- Supports one ball runner of a keyboard drawer inside a sheet-steel cabinet.
- Datum: the runner's front screw, on the runner's centre line.
- Runner: 35 high and 350 long, its front end 37 ahead of the datum. Two M4 screws, at the datum and 288 behind it, go in from the drawer's side.
- Cabinet wall: 1.5 mm steel, parallel to the runner's back and 33.5 away from it. The part is fixed to the wall permanently.
- Free room: 53 ahead of the datum and 335 behind it, 41 below and 61 above.
- Load: 75 N downward, 302 ahead of the datum, when someone leans on the open drawer.
- Painted with the cabinet, used indoors.
- 80 a year, one for each side of a drawer.

The runner needs a flat, stiff face 33.5 mm in from a thin wall. A channel bridges that gap with one blank and two folds: its web carries the runner, and its legs reach the wall, where they are welded.

The leaning load levers on the screws: 75 x 302 / 288 = 79 N at the rear one and 154 N at the front. Two lines of weld 60 apart spread this into the 1.5 mm wall.

I use 2 mm DC01, laser cut and folded. The thickness suits press nuts M4, which go into two 5.5 mm holes, 288 apart, and make threads that can be reached from the drawer's side only. The web is 60 high, which leaves flat metal above and below the 35 mm runner. The length of 366 supports the whole runner. Both ends are alike, so one shape serves left and right.

CAD program (FreeCAD, mm):

```python
"""Runner carrier.

The origin lies midway between the two screws, on the face that carries the runner.
X points to the rear and Z to the cabinet wall; the front screw, the brief's datum, is at x = -144.
"""

import FreeCAD as App
import Part
from FreeCAD import Vector

CAB_W = 570
CAB_T = 1.5
FACE_T = 2
TRAY_W = 480
CARRIER_H = 60
CARRIER_L = 366
SLIDE_DEEP = 10  # thickness, from cabinet to drawer
SLIDE_CX = [37, 165, 325]  # screw holes of the cabinet rail, back from the front end
PRESS_NUT_HOLE = 5.5


def pair(pitch, middle=0):
    return (middle - pitch / 2, middle + pitch / 2)


def channel(width, depth, t, r, length):
    """Sheet folded to a U: the web's outside lies on the XY plane and the legs rise along Z."""
    outer = Part.makeBox(length, width, depth, Vector(-length / 2, -width / 2, 0))
    inner = Part.makeBox(length + 2, width - 2 * t, depth, Vector(-length / 2 - 1, -width / 2 + t, t))
    sheet = outer.cut(inner)
    for z, radius in ((0, r + t), (t, r)):
        bends = [e for e in sheet.Edges if e.Length > length - 0.01 and abs(e.CenterOfMass.z - z) < 0.01]
        sheet = sheet.makeFillet(radius, bends)
    return sheet


CAB_INSIDE = CAB_W - 2 * CAB_T
CARRIER_X = TRAY_W / 2 + SLIDE_DEEP
CARRIER_NUTS = [Vector(x, 0, 0) for x in pair(SLIDE_CX[-1] - SLIDE_CX[0])]

carrier = channel(CARRIER_H, CAB_INSIDE / 2 - CARRIER_X, FACE_T, FACE_T, CARRIER_L)
for at in CARRIER_NUTS:
    carrier = carrier.cut(Part.makeCylinder(PRESS_NUT_HOLE / 2, FACE_T, at))

result = carrier
Part.show(result)
```
